Filtered air at 415 Pa stands behind the two removable nozzle panels of an air shower, and each panel, a single stainless sheet 1.21 mm thick, needs two stiffeners on its back so that it doesn't drum; that is 1600 a year. The panel covers a wall opening 620 mm wide and 1010 mm high, through which the stiffeners must pass when it is taken off. From the panel's centre, nozzles with flanges 160 mm across sit in rows at 0 and ±400 mm, the stiffeners belong at ±200 mm, and the filter's face is 105 mm behind the sheet.

Two level ribs cut the panel's free height from 1010 mm into bays of 305, 400 and 305 mm. An angle is the simplest section for that: one leg lies on the panel for spot welds, the other stands up and gives the stiffness. I make it from the same 1.21 mm stainless sheet as the panel, so the welds join equal thicknesses; a laser-cut strip needs only one fold.

Each rib carries the air on half of the bays beside it: 415 Pa x 0.353 x 0.62 m = 91 N. Spread along 620 mm, that bends it with 91 x 620 / 8 = 7050 N mm. The standing leg is 25 mm high, which gives a section modulus of about 190 mm³ and 37 MPa. The sag comes to about 0.4 mm.

The welded leg is 20 mm wide and fits easily into the 240 mm between nozzle flanges. At 600 mm long, the rib passes the opening with 10 mm free at each end.

CAD program (CadQuery, mm):

```python
"""Panel rib. Keeps the panel from drumming under the jets' pressure."""

import cadquery as cq

SHEET = 1.21
FLANGE = 20
RIB_L, RIB_H = 600, 25

rib = (
    cq.Workplane("YZ")
    .moveTo(-FLANGE / 2, RIB_H)
    .lineTo(-FLANGE / 2, 2 * SHEET)
    .tangentArcPoint((2 * SHEET, -2 * SHEET))
    .lineTo(FLANGE / 2, 0)
    .lineTo(FLANGE / 2, SHEET)
    .lineTo(-FLANGE / 2 + 2 * SHEET, SHEET)
    .tangentArcPoint((-SHEET, SHEET))
    .lineTo(-FLANGE / 2 + SHEET, RIB_H)
    .close()
    .extrude(RIB_L / 2, both=True)
)

result = rib
```
